- Keeps a sliding end stop in its pocket in a robot's base. The stop ends the robot's swing.
- Datum: the seat round the pocket, and the pocket's centre.
- Slider: 100 x 60 x 24 mm, its top 0.5 mm below the seat. A 40 mm round peg rises from its middle, through the cover.
- The peg travels ±83 mm, and then squeezes a 30 mm long rubber pad at either end.
- Pocket: 326 x 60.5 mm, 24.5 mm deep. The iron round it can take threads.
- Seat: 372 x 114 mm with 10 mm corner radii, sunk 3 mm into the base's top.
- A dog on the turning column sweeps past 26 mm above the seat.
- At a hard stop the slider tips, and one end lifts with up to 11 kN.
- Dusty hall; 300 a year.

A flat plate does the job, so it is laser-cut from 10 mm S235 with no further machining. M10 heads bring the height to 20 mm, which leaves 6 mm under the dog.

The slot is 42 mm wide, 1 mm clear of the peg on each side. The slider is 60 mm wide, so the plate overlaps it by 9 mm along both edges. The slot's end centres lie at ±98 mm, 15 mm beyond the peg's free travel. Rubber keeps its volume, so a pad of 54 x 22 mm fills the pocket's 60.5 x 24.5 mm once it is squeezed by 6 to 7 mm, and the peg doesn't reach the plate.

Twelve M10 screws stand in two rows at ±42 mm, outside the pocket. With half the lift on each edge, the plate bends over about 16 mm to the screws. On a 65 mm length that is 6 x 88,000 / (65 x 10²) = 81 MPa, well within S235.

The part in build123d (millimetres):

```python
"""Stop cover."""

import math
from build123d import *

RANGES = {"A1": (-185, 185), "A2": (-140, -5), "A3": (0, 155), "A6": (-350, 350)}
A1_STOP_R = 390
A1_OVERRUN = 1
A1_DOG_T = 44
SLIDER_PEG = (40, 80)
STOP_PAD = (30, 54, 22)
STOP_COVER = (370, 112, 10)
STOP_SCREWS = [(x, y) for x in (-160, -95, -30, 30, 95, 160) for y in (-42, 42)]
CLEAR = {3: 3.4, 4: 4.5, 5: 5.5, 6: 6.6, 8: 9, 10: 11, 12: 13.5, 14: 15.5, 16: 17.5, 20: 22, 24: 26}
ABOVE = (Align.CENTER, Align.CENTER, Align.MIN)
POCKET_R = 10


def up(z, at=(0, 0)):
    return Pos(*at, z)


def pegs(d, z0, z1, spots=((0, 0),), mode=Mode.ADD):
    with Locations(*[up(z0, spot) for spot in spots]):
        Cylinder(d / 2, z1 - z0, align=ABOVE, mode=mode)


def bores(d, z0, z1, spots=((0, 0),)):
    pegs(d, z0, z1, spots, Mode.SUBTRACT)


STOP_TURN = math.radians(RANGES["A1"][1] + A1_OVERRUN - 180)
STOP_TRAVEL = round(A1_STOP_R * math.tan(STOP_TURN) + (A1_DOG_T + SLIDER_PEG[0]) / 2 / math.cos(STOP_TURN))

with BuildPart() as cover:
    with BuildSketch():
        RectangleRounded(*STOP_COVER[:2], POCKET_R)
        SlotCenterToCenter(2 * STOP_TRAVEL + STOP_PAD[0], SLIDER_PEG[0] + 2, mode=Mode.SUBTRACT)
    extrude(amount=STOP_COVER[2])
    bores(CLEAR[10], 0, STOP_COVER[2], STOP_SCREWS)

result = cover.part
```
